Lid for a pool robot's dry motor box, 5 m deep; 30,000 a year. Datum: the pump's vertical axis and the box's rim; positions are (across, along).

- **Box:** room 92 x 250 mm, centred at (0, -7). Twelve screw holes from that centre: (±58.5, ±35), (±58.5, ±104), (±25, ±137.5). A rubber ring lies outside the room.
- **Pump motor:** hangs on an aluminium plate, 84 x 174 mm, top at +1, which must shed 32 W to the water above. The plate is held at (±32.5, ±32.5) and (±34, ±74). The motor's 25 mm pilot reaches +4; four 8 mm screw heads lie on a 45 mm circle.
- **Shaft:** 8 mm, seal 8 x 19 x 7.
- **Pump tube:** rests at +29, over (±32.5, ±32.5).
- **Chassis deck:** underside at +38, holes at (±34, ±74), a 6.1 mm locating hole at (0, -108) and a locating slot, 6.1 mm across and 8 mm along, at (0, 74).
- **Supply socket:** 20 mm, flange at +15, at (0, 101), screws ±19.

Pump, tube, socket and chassis all take their places from this lid, so I make it one moulding in glass-filled PBT. The plate is 3.5 mm thick, with a lip 4 mm deep that centres it in the box.

Over the aluminium plate a recess thins it to 2.5 mm, because plastic is the main barrier to heat. Simply supported over 92 mm, it would see 0.75 x 0.05 x (92/2.5)² = 51 MPa at 5 m, even without the aluminium behind it.

The pump's pilot and shaft seal share one stepped housing, and four blisters clear the motor's screw heads. Four posts carry the tube at +29.

Four longer ones hang the unit from the deck, and two 6 mm dowels line it up there. Low ribs tie the longer posts in pairs. The socket's seat is a 20 mm bore with a lead-in for its O-ring. All of it draws vertically in a two-plate mould.

The part in build123d (millimetres):

```python
"""Motor lid. x is across and y along, from the pump's axis; the box's rim lies at z = 131."""

import functools
import math
from build123d import *

WALL, THIN, DRAFT, FINE_DRAFT = 3.0, 2.5, 1.0, 0.6
PILOT = 3.1
CLEAR = 4.4
BOSS = 8.5
HEAD_ROOM = 9.0
CABLE_Y = 101
SOCKET_D = 20
SOCKET_TOP = 146
SOCKET_SCREW_X = 19
PLUG_NOSE_D = 12
DECK_Z = 172
BOX_X = 46
BOX_L = 250
BOX_Y = -7
BOX_RIM = 131
BOX_WALL = 3.5
BOX_R = 10
LID_Z = BOX_RIM + BOX_WALL
LID_SCREWS = [(x, BOX_Y + y) for x, y in ((58.5, 35), (-58.5, 35), (58.5, -35), (-58.5, -35), (25, 137.5), (-25, 137.5), (25, -137.5), (-25, -137.5))]
SCREEN_SCREWS = [(x, BOX_Y + y) for x in (58.5, -58.5) for y in (104, -104)]
MOUNT_POST, PUMP_POST, DOWELS, DOWEL_D = (34, 74), 32.5, [(0, -108), (0, 74)], 6
SHAFT_D = 8
PUMP_SEAL_D = 19
SEAL_W = 7
SEAT_GRIP = 0.04
PUMP_Z = 129
PUMP_HOLES = 45
PUMP_BOSS = 25
PUMP_BOSS_H = 6
PUMP_PLATE_T = 3
PUMP_PLATE = (84, 174)
TUBE_Z = 160
ADD = Mode.ADD
CUT = Mode.SUBTRACT
CENTRE = [(0, 0)]


def tan(degrees):
    return math.tan(math.radians(degrees))


def polar(r, degrees):
    return r * math.cos(math.radians(degrees)), r * math.sin(math.radians(degrees))


def circle_of(r, count, start=0):
    return [polar(r, start + 360 * k / count) for k in range(count)]


def corners(x, y):
    return [(x, y), (-x, y), (-x, -y), (x, -y)]


def post(d, z0, z1, spots=CENTRE, draft=FINE_DRAFT, mode=ADD, on=Plane.XY):
    """Round bosses or cored holes: d across at z0, narrowing by the draft toward z1."""
    height, way = abs(z1 - z0), on.z_dir * math.copysign(1, z1 - z0)
    bases = [Plane(on.from_local_coords((x, y, z0)), x_dir=on.x_dir, z_dir=way) for x, y in spots]
    tip = d / 2 - height * tan(draft)
    add([Solid.make_cone(d / 2, tip, height, base) if draft else Solid.make_cylinder(d / 2, height, base) for base in bases], mode=mode)


def peg(d, z0, z1, spots=CENTRE, lead=1.5, on=Plane.XY):
    """Drafted pins whose tips have a lead-in."""
    neck = z1 - math.copysign(lead, z1 - z0)
    post(d, z0, neck, spots, on=on)
    post(d - 2 * abs(neck - z0) * tan(FINE_DRAFT), neck, z1, spots, 30, on=on)


def lead_in(d, z, way, spots=CENTRE, on=Plane.XY):
    """Chamfers the mouths at z of holes that run that way."""
    post(d + 1.2, z, z + way, spots, 35, CUT, on)


def pilots(z0, z1, spots, d=PILOT, on=Plane.XY):
    """Cored holes for thread-forming screws, which enter at z0."""
    post(d + 0.1, z0, z1, spots, 0.55, CUT, on)


def pad(sketch, z0, z1, draft=DRAFT, mode=ADD, on=Plane.XY):
    """Extrudes a sketch from z0 to z1; it narrows by the draft on the way."""
    way = on.z_dir * math.copysign(1, z1 - z0)
    faces = [on.offset(z0).location * face for face in sketch.faces()]
    faces = [face if face.normal_at().dot(way) > 0 else -face for face in faces]
    add([Solid.extrude_taper(face, way * abs(z1 - z0), draft) if draft else Solid.extrude(face, way * abs(z1 - z0)) for face in faces], mode=mode)


def oblong(x, y, r=0, spots=CENTRE, turn=0):
    with BuildSketch() as sketch:
        RectangleRounded(x, y, r, rotation=turn) if r else Rectangle(x, y, rotation=turn)
    return Sketch([Pos(*spot) * sketch.face() for spot in spots])


def pair(spot):
    return [spot, (spot[0], -spot[1])]


SOCKET_SCREWS, PUMP_POSTS = [(SOCKET_SCREW_X, CABLE_Y), (-SOCKET_SCREW_X, CABLE_Y)], corners(PUMP_POST, PUMP_POST)
PUMP_SCREWS = circle_of(PUMP_HOLES / 2, 4)
PLATE_TOP = PUMP_Z + PUMP_PLATE_T
PUMP_SEAL_Z = PUMP_Z + PUMP_BOSS_H + WALL


def box_outline(out=0):
    return oblong(2 * (BOX_X + out), BOX_L + 2 * out, BOX_R + out, [(0, BOX_Y)])


def flange_outline():
    with BuildSketch() as flange:
        add(box_outline(10))
        with Locations(*LID_SCREWS, *SCREEN_SCREWS):
            Circle(5.5)
    return flange.sketch


@functools.cache
def make_motor_lid():
    mounts, cable, boss_top, seal_top = corners(*MOUNT_POST), [(0, CABLE_Y)], PUMP_Z + PUMP_BOSS_H + 0.4, PUMP_SEAL_Z + SEAL_W
    with BuildPart() as lid:
        pad(flange_outline(), BOX_RIM, LID_Z, 0)
        pad(box_outline(-0.15), BOX_RIM, BOX_RIM - 4, 3)
        pad(box_outline(-2.6), BOX_RIM - 4, BOX_RIM, mode=CUT)
        pad(oblong(2 * MOUNT_POST[0], THIN, spots=pair((0, MOUNT_POST[1])) + DOWELS[:1]), LID_Z, LID_Z + 8)
        # a recess for the pump plate: over it the lid is 2.5 thick
        pad(oblong(PUMP_PLATE[0] + 0.6, PUMP_PLATE[1] + 0.8, 4), BOX_RIM, PLATE_TOP, 0, CUT)
        # pump: the motor's pilot, the seal's housing over it, blisters over the motor's screws, four posts for the tube
        post(PUMP_BOSS + 8.5, LID_Z, PUMP_SEAL_Z)
        post(PUMP_SEAL_D + 7, PUMP_SEAL_Z, seal_top)
        post(HEAD_ROOM + 5, LID_Z, PUMP_SEAL_Z, PUMP_SCREWS)
        post(BOSS + 0.5, LID_Z, TUBE_Z, PUMP_POSTS)
        post(PUMP_SEAL_D - SEAT_GRIP, seal_top, PUMP_SEAL_Z, draft=0, mode=CUT)
        lead_in(PUMP_SEAL_D, seal_top, -1)
        post(SHAFT_D + 3, PUMP_SEAL_Z, PLATE_TOP, draft=0, mode=CUT)
        post(PUMP_BOSS + 0.2, PLATE_TOP, boss_top, mode=CUT)
        post(HEAD_ROOM, PLATE_TOP, boss_top + 0.2, PUMP_SCREWS, mode=CUT)
        pilots(PLATE_TOP, PLATE_TOP + 12, PUMP_POSTS)
        pilots(TUBE_Z, TUBE_Z - 13, PUMP_POSTS)
        # posts by which the unit hangs from the chassis, and two dowels that line it up there
        post(BOSS + 1.5, LID_Z, DECK_Z - WALL, mounts)
        pilots(DECK_Z - WALL, DECK_Z - 15, mounts)
        pilots(PLATE_TOP, DECK_Z - 18, mounts)
        post(DOWEL_D + 7, LID_Z, DECK_Z - WALL - 0.5, DOWELS)
        peg(DOWEL_D, DECK_Z - WALL - 0.5, DECK_Z + 1.5, DOWELS)
        post(DOWEL_D + 2, BOX_RIM, DECK_Z - 6.5, DOWELS, mode=CUT)
        # seat of the supply socket
        post(SOCKET_D + 6, LID_Z, SOCKET_TOP, cable)
        post(BOSS, LID_Z, SOCKET_TOP, SOCKET_SCREWS)
        post(SOCKET_D, SOCKET_TOP, LID_Z, cable, mode=CUT)
        lead_in(SOCKET_D, SOCKET_TOP, -1, cable)
        post(PLUG_NOSE_D + 1, LID_Z, BOX_RIM, cable, mode=CUT)
        pilots(SOCKET_TOP, LID_Z, SOCKET_SCREWS)
        post(CLEAR, BOX_RIM, LID_Z, LID_SCREWS + SCREEN_SCREWS, mode=CUT)
    return lid.part


result = make_motor_lid()
```
